- Keeps a nut, its bush and a bearing from sliding off the top of a pool cleaner's hose pipe.
- Datum: top of the bush, a ring from 38.7 to 41.4 mm diameter; up positive.
- Pipe: groove 36.4 mm across from 0.2 to 2.8; above it a stop 38 mm across and 1 mm long, which then tapers to 36.4 at 5.8. The part comes on from above, over this stop.
- Nut: recess 42.3 mm across round the part, ending at 5.5. Above that nothing surrounds the pipe, which stays 36.4 mm across up to 94.5. From there to its end at 146 it is a hose cone, at most 37.6 mm across. Two opposite bosses on the cone, from 123 to 128.5, measure 38.1 mm across and have square undersides. The part passes these too.
- Load: 10 N down the pipe, while pipe and bush turn against each other.
- The owner must be able to remove it without tools.
- Pool water; 40,000 a year.

It has to grow past a 38 mm stop and close again behind it. A ring with a 2 mm split does this, in acetal, which is springy and slides well on the bush.

The bore is 36.5 mm, so the ring sits 0.75 mm under the stop all round. A lead-in at its foot opens to 37.3 mm and helps it ride down the taper. Passing the stop strains the 2 mm wide section by about 0.4%. The outside is 40.6 mm and spreads to about 42.1. That leaves only 0.1 mm all round in the 42.3 mm recess, so the fit has to be tested.

At 2.4 mm thick it has 0.2 mm of play in the groove. Down in the recess no finger could reach it, so two ears stand beside the split, 9 mm high. They rise almost 4 mm over the nut, and pushing them apart frees the ring. On its way off, it has to be spread again to pass the two bosses on the hose cone, which are 38.1 mm across and square underneath.

The model, in OpenSCAD:

```openscad
// Thrust washer. A split ring under the stop on the outer pipe keeps bush, nut and bearing on it; spread by its two ears, it lets them off.
// Z = 0 is the washer's foot, 0.3 mm above the top of the bush; up is positive

$fn = 180;

DRAFT = 0.6;
PIPE_R = 18.2;
JOURNAL_R = 19;
WASHER_T = 2.4;
WASHER_R = 20.3;
WASHER_SPLIT = 2;
EAR_W = 5;
WASHER_EAR_H = 9;
TAN_DRAFT = tan(DRAFT);
eps = 0.01;

// The radius that a core of radius r has grown to after that length.
function drafted(r, length) = r + length * TAN_DRAFT;

// A drafted upright slab on +X, so thick at its foot.
module blade(thick, height, reach) {
    foot = drafted(thick / 2, eps);
    top = drafted(thick / 2, -height - eps);
    rotate([90, 0, 90])
        linear_extrude(reach)
            polygon([[-foot, -eps], [foot, -eps], [top, height + eps], [-top, height + eps]]);
}

// The drafted gap of a split ring, on -Y.
module split_gap(wide, height, reach) {
    foot = drafted(wide / 2, -eps);
    top = drafted(wide / 2, height + eps);
    rotate([90, 0, 0])
        linear_extrude(reach)
            polygon([[-foot, -eps], [foot, -eps], [top, height + eps], [-top, height + eps]]);
}

bore = PIPE_R + 0.05;
beside = (WASHER_SPLIT + EAR_W + 1) / 2 / WASHER_R * 180 / PI;

module ears() {
    intersection() {
        rotate_extrude()
            polygon([
                [JOURNAL_R + 0.1, 0],
                [WASHER_R, 0],
                [drafted(WASHER_R, -WASHER_EAR_H), WASHER_EAR_H],
                [drafted(JOURNAL_R + 0.1, WASHER_EAR_H), WASHER_EAR_H]
            ]);
        union()
            for (way = [1, -1])
                rotate([0, 0, way * beside - 90])
                    blade(EAR_W, WASHER_EAR_H, WASHER_R + 1);
    }
}

module washer() {
    difference() {
        rotate_extrude()
            polygon([
                [bore + 0.4, 0],
                [WASHER_R, 0],
                [drafted(WASHER_R, -WASHER_T), WASHER_T],
                [bore, WASHER_T],
                [bore, 0.8]
            ]);
        split_gap(WASHER_SPLIT, WASHER_T, WASHER_R + 1);
    }
    ears();
}

washer();
```
